The tray is the deck on which a farm drone carries its battery and load, 14 kg together. 200 are needed a year.

Datum: the tray's centre, x along the aircraft, y across it.
- It lies on two angle rails that run along y. Their flanges support it from x = 57 to 77 mm on each side, up to y = ±153 mm.
- Four M4 screws at x = ±67, y = ±144 mm hold it to the rails.
- Four 25 mm legs pass at x = ±67, y = ±179 mm, leaning 21.5° in the y direction. Nothing may rub on them.
- Two 20 mm wide straps hold the pack. They run along y and pass under the deck.
- At least 140 x 280 mm must be flat.
- A hard landing multiplies the load to 392 N.
- Rain and spray mist.

The rails carry the long span, so the deck only has to bridge the 114 mm between them. Spread evenly, 392 N gives a moment of 392 × 114 / 8 = 5.6 N m over a 328 mm width. In 2 mm sheet that is 26 MPa, so no ribs or folded edges are needed.

The piece is therefore a flat blank, laser cut from 6061-T6 and anodised. It needs no tool, which suits 200 a year. Laser cutting leaves the sheet as thick as it was bought, so the deck is 2 mm: 1.9 mm would save 14 g, but is not a stock thickness. It measures 162 x 328 mm and covers the rails and the flat area.

Four notches of 19 mm radius, centred on the legs, keep its edge nearly 5 mm away from them. The strap slots are 24 x 4 mm, at x = ±42 and y = ±66 mm. Each ends at x = 54 mm, 3 mm short of the rail, so the strap passes freely beneath. The M4 holes are 4.5 mm.

The part in CadQuery (millimetres):

```python
"""Tray."""

import math
import cadquery as cq

M4_CLEAR = 4.5
LEG_X = 67
LEG_LEAN = 21.5
FITTING_D = 29
SKID_Y = 268
PAD_D = 36
SKID_Z = PAD_D / 2
SIN, COS = math.sin(math.radians(LEG_LEAN)), math.cos(math.radians(LEG_LEAN))
COLLAR_AT = 238
COLLAR_L = 18
TAB_SCREW = 20
TRAY_X, TRAY_Y, TRAY_T, TRAY_NOTCH = 81, 164, 2, 19      # TRAY_T is a stock sheet's
RAIL_T = 1.5
TAB_Z = SKID_Z + (COLLAR_AT + COLLAR_L / 2) * COS - FITTING_D / 2 * SIN
TRAY_Z = TAB_Z + RAIL_T
TRAY_SCREW_Y = SKID_Y - (COLLAR_AT + COLLAR_L / 2) * SIN - FITTING_D / 2 * COS - TAB_SCREW
STRAP_X = 42
STRAP_Y = 66
STRAP_SLOT = (24, 4)

tray = (
    cq.Workplane("XY")
    .rect(2 * TRAY_X, 2 * TRAY_Y)
    .extrude(TRAY_T)
    .edges("|Z")
    .fillet(6)
    .faces(">Z")
    .workplane(origin=(0, 0, 0))
    .rarray(2 * LEG_X, 2 * (SKID_Y - (TRAY_Z - SKID_Z) * SIN / COS), 2, 2)      # clears the legs
    .circle(TRAY_NOTCH)
    .cutThruAll()
    .rarray(2 * LEG_X, 2 * TRAY_SCREW_Y, 2, 2)
    .circle(M4_CLEAR / 2)
    .cutThruAll()
    .rarray(2 * STRAP_X, 2 * STRAP_Y, 2, 2)
    .slot2D(*STRAP_SLOT)
    .cutThruAll()
)

result = tray
```
